A hand primer on an injection pump draws diesel through a 5 mm passage in its cylinder's floor. We need its piston. When the primer is screwed down, the piston must also shut that passage, so that the running feed pump's 2.5 bar stays out of the cylinder.

Heights are from the floor. The bore is 20 mm. The stroke is 42 mm, ending against a gland 56 mm up. An O-ring, 16.5 x 2 mm, seals the piston. The 8 mm pull rod has an M6 end, 7 mm long, and its shoulder sits on the piston's top. Hand force is about 100 N. The volume is 1,500 a year, one per pump.

The gland and stroke put the piston's top 14 mm above the floor when screwed down. Everything else fits below that.

At the bottom a small 45 degree cone, 3 to 6 mm across, enters the 5 mm passage and seals on its edge. The flat underside then still stands 0.5 mm off the floor, so the cone always seats first.

The body is 19.8 mm, with 0.2 mm of play in the bore, and leaves sealing to the O-ring. Its groove has a 16.8 mm floor, which leaves 1.6 mm for the 2 mm cord, a 20% squeeze. The groove is 2.7 mm wide, so the cord has room to spread.

An M6 hole, 8.6 mm deep, takes the whole rod end, so the shoulder pulls up tight on the top face. Loads are small and diesel keeps off rust, so bare free-cutting steel, 11SMnPb30, turned from bar, is enough.

The model, in FreeCAD:

```python
"""Primer piston, screwed down. The cylinder's floor is at Z = 38, not at zero."""

import FreeCAD as App
import Part
from FreeCAD import Vector

GROOVE_W = 2.7
PRIMER_BORE = 20
PRIMER_FLOOR = 38
PRIMER_STROKE = 42
GLAND_Z = 94
PRIMER_RING, PISTON_TOP = PRIMER_FLOOR + 4, GLAND_Z - PRIMER_STROKE
# A turned outline as (diameter, height) corners.
PRIMER_PISTON = [
    (0, PRIMER_FLOOR - 1),
    (3, PRIMER_FLOOR - 1),
    (6, PRIMER_FLOOR + 0.5),
    (PRIMER_BORE - 0.2, PRIMER_FLOOR + 0.5),
    (PRIMER_BORE - 0.2, PRIMER_RING),
    (PRIMER_BORE - 3.2, PRIMER_RING),
    (PRIMER_BORE - 3.2, PRIMER_RING + GROOVE_W),
    (PRIMER_BORE - 0.2, PRIMER_RING + GROOVE_W),
    (PRIMER_BORE - 0.2, PISTON_TOP),
    (0, PISTON_TOP),
]
PISTON_THREAD = (6, 8.6, 1)  # diameter, depth, pitch

d, depth, pitch = PISTON_THREAD

points = [Vector(diameter / 2, 0, z) for diameter, z in PRIMER_PISTON]
outline = Part.Face(Part.makePolygon(points + points[:1]))
piston = outline.revolve(Vector(0, 0, 0), Vector(0, 0, 1), 360)

top, down = Vector(0, 0, PISTON_TOP), Vector(0, 0, -1)
thread = Part.makeCylinder(d / 2, depth, top, down)
# a tap drill goes three pitches further
drill = Part.makeCylinder((d - pitch) / 2, depth + 3 * pitch, top, down)

result = piston.cut(thread.fuse(drill))
Part.show(result)
```
